A cart's computer housing and monitor post stand on top of one column, and this piece spreads the column's end to carry them. Datum: the column's axis at its top face; y points to the rear.

- Below: column 84 x 60 mm, four M8 threads at (±33, ±10).
- Above: four M5 screws from above at (±90, −138) and (±90, 165). They hold arms that bring up to 150 N from a worktop corner at (244, 165).
- Monitor post, 35 mm across, at (0, 206): an M12 screw from below and a 4 mm dowel at (0, 193.5).
- A 28 mm cable bundle passes at (70, 70).
- A push of 60 N on the monitor acts 530 mm up and should move it only a few millimetres.
- Room: 340 x 430 mm under a flat floor. This has 16 mm holes, 4.6 mm deep, over the column's threads for the screws' heads, and a 36 mm hole for the post.

Sixty are needed a year.

Everything lands on one plane, so a flat plate does the job: laser-cut 6061-T6, with the small holes drilled and tapped afterwards.

Stiffness sets the thickness. The push puts 60 × 530 = 32 N m into the plate, which overhangs the column by 176 mm. At 230 mm wide and 9.53 mm thick it turns by 0.005 rad, or 2.6 mm at the monitor. Half the thickness would give eight times that. Stress is only 11 MPa beside the cable hole. The thickness also gives the M5 threads nearly two diameters.

The plate is 230 mm wide where the four M5 screws sit, and tapers behind them towards the post. The cable hole is 44 mm, so the bundle clears the edge by 8 mm all round. Edges there and on the outline are deburred, and the plate is powder coated. The M5 threads and the dowel's hole are plugged meanwhile: 0.1 mm of coat a side would close that hole from 4.2 mm to the dowel's own 4 mm.

The model, in FreeCAD:

```python
"""Carrier. z counts from the ground under the cart: the column's top face, on which the plate lies, is at z = 783."""

import math
import FreeCAD as App
import Part
from FreeCAD import Vector


def grid(us, vs):
    return [(u, v) for v in vs for u in us]


def both(size):
    return -size, size


def mirrored(half):
    """A whole outline from its right half, which runs from the bottom to the top."""
    return [*half, *[(-u, *rest) for u, *rest in reversed(half) if u]]


CLEAR = {3: 3.4, 4: 4.5, 5: 5.5, 6: 6.6, 8: 9}  # clearance holes, ISO 273 medium
PLATE = 9.53
COLUMN_TOP = 783
PORTS = grid(both(33), both(10))
MONITOR_POST = (0, 206)
POST_DOWEL = (0, 193.5)
BEARER_Y = (-138, 165)
CARRIER_PLAN = mirrored([(115, -155, 12), (115, 184, 20), (40, 232, 20)])
TRAY_SCREW_X = 90
TRAY_SCREWS = grid(both(TRAY_SCREW_X), BEARER_Y)
FLOOR_GROMMET = (70, 70)
FLOOR_CLEAR = 44


def outline(corners, z):
    """A level face at z through corners (u, v, radius) that run counter-clockwise."""
    points, arcs = [Vector(u, v, z) for u, v, _ in corners], []
    for k, here in enumerate(points):
        back = (points[k - 1] - here).normalize()
        on = (points[(k + 1) % len(points)] - here).normalize()
        radius = corners[k][2]
        half = back.getAngle(on) / 2
        reach = radius / math.tan(half)
        middle = here + (back + on).normalize() * (radius * (1 / math.sin(half) - 1))
        arcs.append((here + back * reach, middle, here + on * reach))
    edges = []
    for (start, middle, end), following in zip(arcs, arcs[1:] + arcs[:1]):
        edges.append(Part.Arc(start, middle, end).toShape())
        edges.append(Part.LineSegment(end, following[0]).toShape())
    return Part.Face(Part.Wire(edges))


def holes(spots, z, diameter, depth):
    """Cylinders to cut away, which start at the spots at height z and run up."""
    return [Part.makeCylinder(diameter / 2, depth, Vector(x, y, z)) for x, y in spots]


carrier = outline(CARRIER_PLAN, COLUMN_TOP).extrude(Vector(0, 0, PLATE))
for spots, d in ((PORTS, CLEAR[8]), ([FLOOR_GROMMET], FLOOR_CLEAR), (TRAY_SCREWS, 5), ([MONITOR_POST], 12.5), ([POST_DOWEL], 4.2)):
    carrier = carrier.cut(holes(spots, COLUMN_TOP, d, PLATE))

result = carrier
Part.show(result)
```
